- The ends of a drone's two skids stand on the ground, and need feet that grip and cushion.
- Each skid is a carbon tube, 25 mm outside and 23 mm inside, open at both ends.
- A plastic fitting 30 mm across begins 117 mm from each end of the tube; the foot must touch a flat floor before it does.
- The foot must stay on by itself, and come off by hand when worn.
- Load: up to 290 N on one foot in a hard landing.
- Wet rock, mud, sunlight, -20 to 40 °C.
- 400 a year.

EPDM stays soft at -20 °C and stands sun and rain, so I press the foot from it, in a split mould round a core pin.

It is a sleeve 31 mm across and 46 mm long. On the tube it swells to about 31.8 mm. That is 1.8 mm larger than the neighbouring fitting, so the foot touches a flat floor first, with 0.9 mm left under that fitting. The bore is 24 mm on a 25 mm tube, and the rubber's own stretch holds it over a length of 41 mm. A moulded bore of this size varies by about 0.25 mm either way and the tube by about 0.1 mm, which leaves at least 0.65 mm of stretch. With a bore of 24.7 mm the stretch would be only 0.3 mm, and some feet would sit loose and could drop off in flight. So no adhesive is needed, and a worn foot pulls off.

The closed end is 5 mm thick and covers the sharp edge of the carbon. A 5 mm hole in its middle lets air out as the foot is pushed on. Water runs out there only when the skid is tipped; in a level tube it can stand 9 mm deep. Seven grooves, 1 mm deep, run round the outside for grip. The mould is split along the foot, so that they do not lock it in. Between tube and ground lie about 3.4 mm of rubber, and 2.4 mm at the grooves.

The model, in build123d:

```python
"""Skid cap, the foot. z runs from the outer face of its closed end towards its mouth; the tube's end sits at z = 5."""

import math
from build123d import *

LEG_D = 25
CAP_D = 31
CAP_L = 46
CAP_END = 5
CAP_RIBS = 7
CAP_STRETCH = 1  # the bore is so much narrower than the tube, and grips it
PITCH = {2.5: 0.45, 3: 0.5, 4: 0.7, 5: 0.8, 8: 1.25}
SINK = 2.24  # an ISO 10642 head, in screw diameters


def rod(a, b, d):
    a, b = Vector(a), Vector(b)
    return Solid.make_cylinder(d / 2, (b - a).length, Plane(a, z_dir=b - a))


def tap_drill_depth(b):
    return b.depth + 3 * PITCH[b.d]


def drill(*tables):
    """Cuts these holes in the piece that is being built."""
    for table in tables:
        add([rod(b.at + b.out * 0.5, b.at - b.out * b.depth, b.d) for b in table], mode=Mode.SUBTRACT)
        for b in table:
            if b.kind == "tap":
                add(rod(b.at, b.at - b.out * tap_drill_depth(b), b.d - PITCH[b.d]), mode=Mode.SUBTRACT)
            if b.kind == "sunk":
                head = SINK * math.floor(b.d) / 2
                add(Solid.make_cone(head, 0, head, Plane(b.at, z_dir=-b.out)), mode=Mode.SUBTRACT)


def turn(profile):
    """Revolves a profile of (radius, z) about z, in the piece that is being built."""
    revolve(Face(Wire.make_polygon([(r, 0, z) for r, z in profile])), Axis.Z)


def turned(profile, *tables):
    with BuildPart() as piece:
        turn(profile)
        drill(*tables)
    return piece.part


RIB = (CAP_L - 6) / CAP_RIBS
SKID_CAP = [(2.5, 0), (CAP_D / 2 - 3, 0), (CAP_D / 2 - 0.8, 1.2), (CAP_D / 2, 3.5),
            *((CAP_D / 2 - deep, 6 + (k + t) * RIB) for k in range(CAP_RIBS) for deep, t in ((0, 0), (1, 0.12), (1, 0.3), (0, 0.42))),
            (CAP_D / 2, CAP_L - 0.6), (CAP_D / 2 - 0.6, CAP_L), ((LEG_D - CAP_STRETCH) / 2, CAP_L), ((LEG_D - CAP_STRETCH) / 2, CAP_END), (2.5, CAP_END)]

result = turned(SKID_CAP)
```
